- Joins the neutral of a 1200 A supply to the neutrals of all feeders. A current sensor must read everything that passes between them.
- Datum: the middle of the bar's front face, x to the right, y up, in mm.
- Insulators behind the bar at (±175, 35): 50 across, with M10 threads.
- Lugs in front, 54 wide, each with an M10 bolt from behind: supply at (177, −30), 800 A feeder at (93, −30).
- Branch terminal block in front, x −206 to 62, with M8 screws from the front at (−195, −30) and (51, −30).
- Sensor core round the bar, 26 long at x = 135, window 103.6 wide. Its coil hangs behind, y −36 to 6.
- Cables run down to the lugs as close as 5 in front of the bar.
- At most 65 K rise in a 40 °C room.
- 4,000 a year.

For the sensor to read the whole neutral current, the supply must enter on one side of it and every feeder leave on the other. So the supply's lug takes the right-hand end, the sensor comes next, and all the other terminals lie to its left.

I saw the bar from 101.6 x 9.53 mm copper, drill and tap it, and tin it for the aluminium terminals. The section carries 1200/968 = 1.24 A/mm², and 1200/((101.6 − 11) × 9.53) = 1.39 beside the feeder lug's hole. The width passes the sensor's window with 1 mm on each side. The length, 412 mm, ends flush with the branch block and 2 mm past the supply lug.

The insulator screws are countersunk, 22.4 mm across. A standing M10 head, 10 mm high, would foul cables that pass 5 mm off the bar. These screws sit 35 mm above the centreline, which keeps the insulators clear of the sensor's coil. The block's M8 threads have seven turns.

CAD program (CadQuery, mm):

```python
"""Neutral bar. The origin is the middle of its back face; the front face, the brief's datum, lies at z = 9.53."""

import cadquery as cq

CLEAR = {3: 3.4, 4: 4.5, 5: 5.5, 6: 6.6, 8: 9, 10: 11, 12: 13.5}  # clearance holes
SIDES = (-1, 1)
NEUTRAL = (412, 101.6, 9.53)
NEUTRAL_POSTS = 350
NEUTRAL_SCREW = (10, 25, 22.4)
NEUTRAL_LUGS, NEUTRAL_BLOCK_X, NEUTRAL_POST_Y, NEUTRAL_LUG_Y = (93, 177), -72, 35, -30  # the supply's lug is the outer one, beyond the sensor
NEUTRAL_BLOCK_FIXING, NEUTRAL_BLOCK_FIXINGS = 8, (-123, 123)
LUG_BOLT = (10, 35)

bar = (
    cq.Workplane("XY")
    .box(*NEUTRAL, centered=(True, True, False))
    .faces(">Z")
    .workplane(origin=(0, 0, 0))
    .pushPoints([(s * NEUTRAL_POSTS / 2, NEUTRAL_POST_Y) for s in SIDES])
    .cskHole(CLEAR[NEUTRAL_SCREW[0]], NEUTRAL_SCREW[2], 90)
    .pushPoints([(x, NEUTRAL_LUG_Y) for x in NEUTRAL_LUGS])
    .hole(CLEAR[LUG_BOLT[0]])
    .pushPoints([(NEUTRAL_BLOCK_X + x, NEUTRAL_LUG_Y) for x in NEUTRAL_BLOCK_FIXINGS])
    .hole(NEUTRAL_BLOCK_FIXING)
)

result = bar
```
